- Carries the right running gear of a tracked pool cleaner, in chlorinated water. 20,000 a year.
- Datum: front axle; X forward, Y up, Z outward from the tub's flat side.
- Six 3.5 mm thread-forming screws come through the tub at (-276, -23.2), (-208, -36.2), (-225, 10.8), (-115, -10.2), (-44, -34.2), (-42, 18.8).
- Front wheel: bush of 22.4 mm bore at Z 11.3, tapering to 21.8 mm at Z 42.8; cap at Z 43.3 with a 4.2 mm screw. Its web starts at Z 28, and its hub, 32 mm across, reaches in to Z 12.8.
- Three 20 mm bushes, seated to Z 10.5: (-356, -30.2), (39.8, -30.2) and, for the drive pinion, (-50, 0). Its teeth are 29 mm across, from Z 12.5 to 26.
- A track runs round the axles at radii 71.5 and 42.5, from Z 9 outward.
- Side cover: two sleeves, 51.5 mm bore, ending at Z 42, 115 and 276 mm back along the axle line, each with a 10.4 mm wide window above and below that line, from Z 45.
- Loads on the front wheel: 115 N track pull at peak drive and 120 N landing at Z 31; 89 N tooth force at Z 19.5.

The frame has to hold gear centres while a wheel pulls on a cantilever, so stiffness matters more than strength. I mould it in ABS as a shallow dish: 2.5 mm floor, 8.5 mm rim just inside the track, and cross ribs.

The stub is 22 mm across and cored to about 16.6 mm, which keeps its wall near 2.7 mm. With all loads added at its shoulder, 235 N x 20 mm + 89 N x 8.5 mm = 5,460 N mm on 706 mm³, or 7.7 MPa.

Against leaning, a ring stands round the stub up to Z 24, 4 mm short of the wheel's web. Three gussets tie it to the two front screw bosses and the drive pinion's boss, where tub and gear act on the frame.

Each cover sleeve gets two barbed fingers and two plain ones that only centre it. Windows in the floor let the core form the barbs, so the tool needs no slides.

The part in build123d (millimetres):

```python
"""Right frame."""

import functools
import math
from build123d import *

DRAFT, SHUT_OFF = 0.6, 3  # the second for edges along which a mould's steel shuts on steel
WALL = 2.5
ROOT, RIB_ROOT = 1.2, 0.8  # radii of inside corners: between walls, and behind a face that would show a sink
PILOT = {2.9: 2.3, 3.5: 2.8, 4.2: 3.4}  # cored holes for thread-forming screws
FIN_BEND = 1.2  # added to the front axle's height: the front brush's soft fins stand out so far under the tracks until they bend
FRONT_AXLE, REAR_AXLE = (180, 77 + FIN_BEND), (-176, 48)
WHEELBASE = math.dist(FRONT_AXLE, REAR_AXLE)
RAKE = math.degrees(math.asin((FRONT_AXLE[1] - REAR_AXLE[1]) / WHEELBASE))
FRONT_R, REAR_R = 71.5, 42.5  # under the track
MODULE = 2
RING_TEETH = 62
PINION_TEETH = 12
PINION = (12.5, 26)
PINION_ORBIT = MODULE * (RING_TEETH - PINION_TEETH) / 2
BRUSH_ANGLE, MOTOR_ANGLE = -37.2, 180  # where the two pinions lie in the ring gear
BRUSH_AXLE, MOTOR_AXLE = ((FRONT_AXLE[0] + PINION_ORBIT * math.cos(math.radians(a)), FRONT_AXLE[1] + PINION_ORBIT * math.sin(math.radians(a))) for a in (BRUSH_ANGLE, MOTOR_ANGLE))
FRAME_RIM = 8.5
STUB_D, STUB = 22, (11, 43.3)
BRACE_R, BRACE_TOP, GUSSET_RUN = 19.5, 24, 8  # a ring and three gussets inside the wheel hold the stub square against track and gears
HUB_D = 16
FRAME_SCREWS = [(-96, 55), (-28, 42), (-45, 89), (65, 68), (136, 44), (138, 97)]
FRAME_RIBS = [(-315, 42.7), (-240, 48.8), (-195, 52.5), (-150, 56.1), (-80, 61.8)]  # along the line of the axles, and half their length
COVER_SNAPS = [(-115, 0), (-276, 0)]  # along the line of the axles
SNAP_R, SNAP_MOUTH, SNAP_BEAD, SNAP_WIDE = 26, 42, 45.2, 8.6  # ring snaps of the side cover


def lean(height, degrees=DRAFT):
    return abs(height) * math.tan(math.radians(degrees))


def polar(radius, degrees):
    return radius * math.cos(math.radians(degrees)), radius * math.sin(math.radians(degrees))


def rect(x0, x1, y0, y1, radius=0):
    return [(x0, y0, radius), (x1, y0, radius), (x1, y1, radius), (x0, y1, radius)]


def outline(points, z=0.0, inset=0.0):
    """A closed wire through corners (x, y) or (x, y, radius), drawn in by inset."""
    spots = [Vector(p[0], p[1], z) for p in points]
    hand = math.copysign(1, sum(a.X * b.Y - a.Y * b.X for a, b in zip(spots, spots[1:] + spots[:1])))
    ends, edges = [], []
    for k, p in enumerate(points):
        into, out = (spots[k] - spots[k - 1]).normalized(), (spots[(k + 1) % len(spots)] - spots[k]).normalized()
        turn = hand * into.cross(out).Z / (1 + into.dot(out))
        corner = spots[k] + Vector(-into.Y - out.Y, into.X + out.X) * (hand * inset / (1 + into.dot(out)))
        radius = max(p[2] - inset * math.copysign(1, turn), 0.2) if p[2:] and p[2] else 0
        crest = corner + (out - into).normalized() * (radius * (math.hypot(1, turn) - 1))
        ends.append((corner - into * (radius * abs(turn)), crest, corner + out * (radius * abs(turn))))
    for a, b in zip(ends, ends[1:] + ends[:1]):
        if a[0] != a[2]:
            edges.append(Edge.make_three_point_arc(*a))
        edges.append(Edge.make_line(a[2], b[0]))
    return Wire(edges)


def drafted(points, z0, z1, draft=DRAFT, inset=0.0):
    """An outline at z0 that narrows toward z1."""
    if not draft:
        return Solid.extrude(Face(outline(points, z0, inset)), (0, 0, z1 - z0))
    return Solid.make_loft([outline(points, z0, inset), outline(points, z1, inset + lean(z1 - z0, draft))], ruled=True)


def turned(*profile):
    """A profile of (radius, z) or (radius, z, rounding), revolved about Z."""
    return Solid.revolve(Plane.XZ * Face(outline(profile)), 360, Axis.Z)


def post(d, z0, z1, draft=DRAFT):
    """A round post or core pin, d across at z0, that narrows toward z1."""
    return turned((0, z0), (d / 2, z0), (d / 2 - lean(z1 - z0, draft), z1), (0, z1))


def rooted_post(d, z0, z1, radius=ROOT):
    """A post on a wall's face at z0, with a rounded root."""
    sunk, toe = z0 - math.copysign(1, z1 - z0), d / 2 + radius + 0.2
    return turned((0, sunk), (toe, sunk), (toe, z0), (d / 2, z0, radius), (d / 2 - lean(z1 - z0), z1), (0, z1))


def block(x0, x1, y0, y1, z0, z1):
    return Solid.make_box(abs(x1 - x0), abs(y1 - y0), abs(z1 - z0), Plane((min(x0, x1), min(y0, y1), min(z0, z1))))


def across(points, x0, x1, draft=0):
    """An outline of (y, z), drawn from x0 to x1."""
    return Plane.YZ * drafted(points, x0, x1, draft)


def along(points, y0, y1, draft=0):
    """An outline of (x, z), drawn from y0 to y1."""
    return Plane.XZ * drafted(points, -y0, -y1, draft)


def rib(a, b, z0, z1, thick=1.8):
    """A drafted rib from a to b, with its root at z0."""
    middle, run = (Vector(*a) + Vector(*b)) / 2, Vector(*b) - Vector(*a)
    return Plane(middle, x_dir=run.normalized(), z_dir=(0, 0, 1)) * drafted(rect(-run.length / 2, run.length / 2, -thick / 2, thick / 2), z0, z1)


def round_foot(body, radius):
    """A body with the edges of its lowest face rounded."""
    return body.fillet(radius, body.faces().sort_by(Axis.Z)[0].edges())


def one(part):
    """The single solid of a finished piece."""
    (solid,) = part.solids()
    return solid


def teardrop(grow, z, front=FRONT_R, rear=REAR_R, base=WHEELBASE):
    """The outline round both wheels, about the front axle, with the line of the axles along -X."""
    a, b, angle = front + grow, rear + grow, 90 + math.degrees(math.asin((front - rear) / base))
    head = [Vector(*polar(a, t), z) for t in (-angle, 0, angle)]
    tail = [Vector(*polar(b, t), z) - (base, 0, 0) for t in (angle, 180, -angle)]
    return Wire([Edge.make_three_point_arc(*head), Edge.make_line(head[2], tail[0]), Edge.make_three_point_arc(*tail), Edge.make_line(tail[2], head[0])])


SNAP_NECK = SNAP_R - 0.4


def snap_lane():
    """A finger's width and the window under its barb, which both narrow toward the tip."""
    return drafted(rect(SNAP_R - 9, SNAP_R + 2, -SNAP_WIDE / 2, SNAP_WIDE / 2), 0, 60, SHUT_OFF, -lean(SNAP_BEAD, SHUT_OFF))


def snap_finger(foot, end, barb=0.0, back=0):
    """One finger of a ring snap, on X. Without a barb it only centres the sleeve. back: the slope by which the barb lets go."""
    hook = [(SNAP_NECK + barb, SNAP_BEAD + lean(barb, back)), (SNAP_NECK + barb, SNAP_BEAD + 1.3)] * bool(barb)
    root = SNAP_NECK + lean(SNAP_BEAD - foot, -0.8 if barb else 0.8)
    return turned((SNAP_NECK - 2 - lean(end - foot, 1.2 if barb else 0.8), foot), (root, foot), (SNAP_NECK, SNAP_BEAD), *hook, (SNAP_NECK - 0.5, end), (SNAP_NECK - 1.8, end)) & snap_lane()


def snap_window(top):
    """The way of the steel that forms a barb, from the middle of the finger outward."""
    return (snap_lane() & block(0, 40, -9, 9, 0, top)) - post(2 * SNAP_NECK - 2.4, 0, 60, 0)


def brush_bush_seat(grow=0.0):
    return post(HUB_D + 4 + grow, PINION[0] - 2, 0)


def from_front_axle(point):
    return point[0] - FRONT_AXLE[0], point[1] - FRONT_AXLE[1]


def stub_room():
    return turned((0, -1), (12.5, -1), (12.4, STUB[0] - WALL, ROOT), (8.3, STUB[0] - WALL), (8, STUB[1] - WALL, ROOT), (4.2, STUB[1] - WALL, ROOT), (4, STUB[1] - 13), (0, STUB[1] - 13))


def stub_brace():
    """A ring round the stub, four ribs to the rim, and three gussets that run through the bosses of the front screws and the drive pinion to the first cross rib."""
    foot, low, neck, start, far = 1.5, FRAME_RIM - 1, STUB[0] - 0.5, 13.5, 100
    half = [(1.9, foot, 0), (1.9, WALL, 0), (0.9, WALL, RIB_ROOT), (0.9 - lean(BRACE_TOP - WALL), BRACE_TOP, 0)]
    section = half + [(-u, z, rounding) for u, z, rounding in half[::-1]]
    side = lambda *back: along([(0, 0), (far, 0), (far, low), *back, (BRACE_R, neck), (0, neck)], -3, 3)
    ribs = [Rot(0, 0, angle) * (rib((start, 0), (FRONT_R - 3.3, 0), foot, BRACE_TOP, 2) & side((BRACE_R, low))) for angle in (-90, -30, 30, 90)]
    bay = Rot(0, 0, RAKE) * block(FRAME_RIBS[-1][0], 0, -far, far, 0, far)
    for x, y in [*map(from_front_axle, FRAME_SCREWS[-2:]), polar(PINION_ORBIT - 15, MOTOR_ANGLE)]:  # where each comes down to the ribs' height
        reach = math.hypot(x, y)
        gusset = across(section, start, far) & side((reach, low), (reach - GUSSET_RUN, BRACE_TOP), (BRACE_R, BRACE_TOP))
        ribs.append(Rot(0, 0, math.degrees(math.atan2(y, x))) * gusset & bay)
    return turned(*((BRACE_R + u, z, rounding) for u, z, rounding in section)) + ribs


@functools.cache
def make_right_frame():
    """About the front axle, X forward, Y up, Z outward."""
    spots = lambda points: Locations(*[from_front_axle(p) for p in points])
    with BuildPart() as frame:
        with Locations(Rot(0, 0, RAKE)):
            add(Solid.make_loft([teardrop(-2, 0), teardrop(-2.15, FRAME_RIM)], ruled=True))
            add(round_foot(Solid.make_loft([teardrop(-4.4, WALL), teardrop(-4.25, FRAME_RIM)], ruled=True), ROOT), mode=Mode.SUBTRACT)
            add([rib((x, -half), (x, half), WALL, FRAME_RIM - 1) for x, half in FRAME_RIBS])
            with Locations(*COVER_SNAPS):
                with PolarLocations(0, 2, 90):
                    add(snap_window(WALL + 1), mode=Mode.SUBTRACT)
                    add([snap_finger(0, COVER_EDGE - 0.6, 0.8, 35), rib((16, 0), (SNAP_NECK - 1.5, 0), 1.5, 26)])
                with PolarLocations(0, 2):
                    add([snap_finger(1, COVER_EDGE - 0.6), rib((SNAP_NECK - 1, 0), (SNAP_R + 4, 0), 1.5, SNAP_MOUTH, 2.2)])
        add(stub_brace())
        add(turned((0, 0), (17, 0), (17, WALL), (15, WALL, ROOT), (14.85, STUB[0]), (STUB_D / 2, STUB[0], 0.6), (STUB_D / 2 - lean(STUB[1] - STUB[0] - 0.8), STUB[1] - 0.8), (STUB_D / 2 - 1, STUB[1]), (0, STUB[1])))
        add([stub_room(), post(PILOT[4.2], STUB[1], STUB[1] - 13)], mode=Mode.SUBTRACT)
        with spots([REAR_AXLE, BRUSH_AXLE, MOTOR_AXLE]):
            add(rooted_post(HUB_D + 9, WALL, PINION[0] - 2))
            add(brush_bush_seat(-0.08), mode=Mode.SUBTRACT)
        with spots(FRAME_SCREWS):
            add(post(7.8, WALL, PINION[0] - 1))
            add(post(PILOT[3.5], PINION[0] - 1, 0), mode=Mode.SUBTRACT)
    return one(frame.part)


COVER_EDGE = 50

result = make_right_frame()
```
